A removable frame closes the underside of a robot vacuum's brush channel round the roller; users take it off without tools to clear hair. With x along the roller from the robot's centre, y forward of its axis and z above the floor, the 38 mm roller is 140 long with its axis at z = 19 and bristles 0.6 longer, the chassis underside is at 11.6, slots 8.8 wide at x = ±42 have inner edges at y = ±23.8 and outer edges at y = ±28.3 in a plate whose top is at z = 16, a bearing block at x = 74.3 to 80.3 must be held up at z = 12.5, and the drive's 16 mm nose hangs down to z = 11 at x = −76.5 to −70.5. It must ride over sills with up to 25 N on it, and 60,000 are made a year.

Removal without tools asks for snap arms, and ABS moulds them in one piece with the frame.

A 2 mm plate lies under the chassis. From it a trough slopes down to z = 4 and leaves a mouth 28.6 mm wide. Its walls pass 1.6 mm from the roller's blades, close enough to keep the suction at the floor. A small ridge carries the bearing block, and a 0.9 mm recess clears the drive's nose.

In front are two fixed hooks and behind two latches, each with 0.7 mm of grip over the slots' edges. The latch arms are 1.6 mm thick and 19 mm long to the middle of the hook. They meet the plate after 2.5 mm; bent that far, they strain by about 1.3 %, which ABS stands. Tabs down to z = 5 let both thumbs push them forward, and the guard tilts off its front hooks.

Six skids, 1.6 mm thick and sloping at 27°, lift the front edge onto a sill. With 25 N on them, the sill also pushes the guard rearward with at least 25 × tan 27° = 13 N. The latch arms alone would yield by 0.7 mm at about 2 N, and then the front hooks would have lost their whole grip: a sill could knock the guard loose. So each front hook has a block behind it, 8 mm wide and 2 mm high on the plate, that reaches back to y = 24.1. It meets the slot's inner edge after 0.3 mm, which leaves 0.4 mm of grip. The guard can still tilt off: the hook's tip lies 4.9 mm ahead of the block's upper edge and 2.55 mm above it, so at 10° of tilt they span 4.9 × cos 10° − 2.55 × sin 10° = 4.4 mm, and the slot measures 4.5 mm.

The part in CadQuery (millimetres):

```python
"""Roller guard. Here y counts from the robot's centre, so the roller's axis lies at y = 10."""

import cadquery as cq

R = 165
WALL = 2.4
THIN = 2
DRAFT = 1
SHUT_OFF = 3  # lean of the edges along which a mould's halves shut on each other
FLOOR, REAR_FLOOR = 14, 26  # top of the chassis floor, and of its raised part over the tank
BELLY = FLOOR - WALL
ROLLER_Y = 10
ROLLER_D = 38
ROLLER_L = 140
ROLLER_Z = ROLLER_D / 2
CHANNEL_X = (-76.5, 74)
BLOCK_X = (74.3, 80.3)
BLOCK = 13
HOOKS = (42, 26.5)
HOOK_W, HOOK_T, HOOK_ARM, CATCH = 8, 1.6, 19, 0.7
GUARD_LOW, GUARD_MOUTH, GUARD_SPREAD, GUARD_EDGE, GUARD_SKIDS = 4, 14.3, 21, 24, (14, HOOKS[0], 66)
RIB_T = 1.6

under = BELLY - THIN


def pad(x0, x1, y0, y1, z0, z1, draft=0):
    """Extrudes a rectangle from z0 to z1; with draft it narrows toward z1."""
    return (
        cq.Workplane("XY", origin=((x0 + x1) / 2, (y0 + y1) / 2, z0))
        .rect(x1 - x0, y1 - y0)
        .extrude(z1 - z0, taper=draft)
    )


def side_view(corners, x0, x1):
    """Extrudes an outline of (y, z) corners from x0 to x1."""
    return cq.Workplane("YZ", origin=(x0, 0, 0)).polyline(corners).close().extrude(x1 - x0)


def guard_trough(t=0):
    """The trough under the roller, t outside its inner faces."""
    low, top = GUARD_MOUTH + 1.35 * t, GUARD_SPREAD + 1.35 * t
    half_length = ROLLER_L / 2 + 1.3 + t
    return side_view(
        [(ROLLER_Y - low, GUARD_LOW), (ROLLER_Y + low, GUARD_LOW), (ROLLER_Y + top, BELLY), (ROLLER_Y - top, BELLY)],
        -R,
        R,
    ).intersect(pad(-half_length, half_length, -R, R, BELLY, GUARD_LOW, 2))


def guard_hook():
    """y counts from the roller's axis."""
    (x, y), catch = HOOKS, FLOOR + THIN + 0.15
    start, end, face = x - HOOK_W / 2, x + HOOK_W / 2, y + HOOK_T
    barb = face + 0.2 + CATCH
    return side_view(
        [
            (y, BELLY),
            (face, BELLY),
            (face + 0.12, catch),
            (barb, catch),
            (barb, catch + 0.5),
            (face - 0.4, catch + 2.7),
            (y + 0.2, catch + 2.7),
        ],
        start,
        end,
    ).intersect(pad(start, end, -R, R, BELLY, REAR_FLOOR, SHUT_OFF))


def guard_latch():
    """A spring arm behind the guard, with a finger tab below. Its tip has 2.5 of room, which draws the whole barb back by 1.1 or more."""
    x, y = HOOKS
    root, start, end, face = x - HOOK_ARM, x - HOOK_W / 2, x + HOOK_W / 2, y + HOOK_T
    return (
        guard_hook()
        .union(pad(root - 4, end, y, face, BELLY, under))
        .union(pad(root - 4, root, GUARD_EDGE - 1, face, BELLY, under))
        .union(pad(root - 4, end, y, face, under, under - 2.4, DRAFT))
        .union(pad(start, end, y, face, under, GUARD_LOW + 1, DRAFT))
    )


def guard_front():
    """A fixed hook, from which the guard tilts off, and skids of 27 degrees that lift it over a sill."""
    x, y = HOOKS
    start, end, face = x - HOOK_W / 2, x + HOOK_W / 2, y + HOOK_T
    ribs = (
        cq.Workplane("XY", origin=(0, 0, under))
        .pushPoints([(at, 0) for at in GUARD_SKIDS])
        .rect(RIB_T, 2 * R)
        .extrude(GUARD_LOW - under, taper=DRAFT)
    )
    front = side_view(
        [(GUARD_MOUTH + THIN, GUARD_LOW), (GUARD_MOUTH + 1.35 * THIN, GUARD_LOW), (face, under), (GUARD_SPREAD, under)],
        0,
        R,
    ).intersect(ribs)
    for at in GUARD_SKIDS:
        front = front.union(pad(at - RIB_T / 2, at + RIB_T / 2, GUARD_EDGE - 1, face, BELLY, under))
    return (
        front.union(pad(start, end, GUARD_EDGE - 1, face, BELLY, under))
        .union(pad(start, end, GUARD_EDGE + 0.1, y + 0.5, BELLY, BELLY + 2, DRAFT))  # meets the slot's inner edge before a sill can push the hook off
        .union(guard_hook())
    )


guard = (
    pad(CHANNEL_X[0] + 0.5, BLOCK_X[1] + 3, ROLLER_Y - GUARD_EDGE, ROLLER_Y + GUARD_EDGE, BELLY, under)
    .edges("|Z")
    .fillet(2)
    .union(guard_trough(THIN))
    .union(pad(BLOCK_X[0], BLOCK_X[1], ROLLER_Y - 1, ROLLER_Y + 1, BELLY, ROLLER_Z - BLOCK / 2))  # carries the bearing block
    .cut(guard_trough())
    .cut(pad(CHANNEL_X[0], -ROLLER_L / 2, ROLLER_Y - 4.5, ROLLER_Y + 4.5, BELLY, BELLY - 0.9))  # under the drive's nose
)
for turn, half in ((0, guard_front()), (180, guard_latch())):  # both thumbs push the latches forward to free the guard
    edge = half.mirror("YZ", union=True).rotate((0, 0, 0), (0, 0, 1), turn)
    guard = guard.union(edge.translate((0, ROLLER_Y, 0)))

result = guard
```
